An oil-filled spring cylinder steadies a wearable lifting arm, and this is its tube. The head and the cap screw on at its ends, each with an M28 × 1 thread in a socket 12 mm deep. A plastic piston, 24.75 mm across with an O-ring, slides inside for a stroke of 111 mm. With the arm up, piston and valve take 22 mm of length and the spring above them 222 mm; of that total, head and cap together provide 16 mm. If the arm suddenly loses its load, the piston pushes with about 430 N, or 0.9 MPa of oil pressure. At assembly the tube is passed over the piston, head end first. One per device, five devices a year.

The length follows from what must fit inside: 22 + 222 − 16 = 228 mm. The bore is 25 mm, leaving the piston 0.25 mm on diameter and the O-ring a normal gap to close.

The outside is 28 mm, so the M28 × 1 threads are cut straight into drawn 6061 tube and no end needs a larger diameter. The wall is 1.5 mm, and about 0.9 mm is left under the thread. At 0.9 MPa the hoop stress there is roughly 0.9 × 12.5 / 0.9 = 13 MPa, so pressure is no concern; the wall is there for the thread and for handling.

Both ends have 0.6 mm outside chamfers to start the threads. The head end also has a conical lead-in in the bore, because that edge passes over the O-ring first and a square corner would shave it.

The model, in CadQuery:

```python
"""Barrel."""

import cadquery as cq

BARREL_D = 28
BARREL_BORE = 25
BARREL_LEN = 228

result = (
    cq.Workplane("XY")
    .circle(BARREL_D / 2)
    .extrude(BARREL_LEN)
    .faces("<Z or >Z")
    .edges()
    .chamfer(0.6)
    .faces(">Z")
    .workplane(origin=(0, 0, BARREL_LEN))
    .hole(BARREL_BORE)
    .faces(">Z")
    .edges(cq.selectors.RadiusNthSelector(0))
    .chamfer(0.4)  # for the piston's seal
)
```
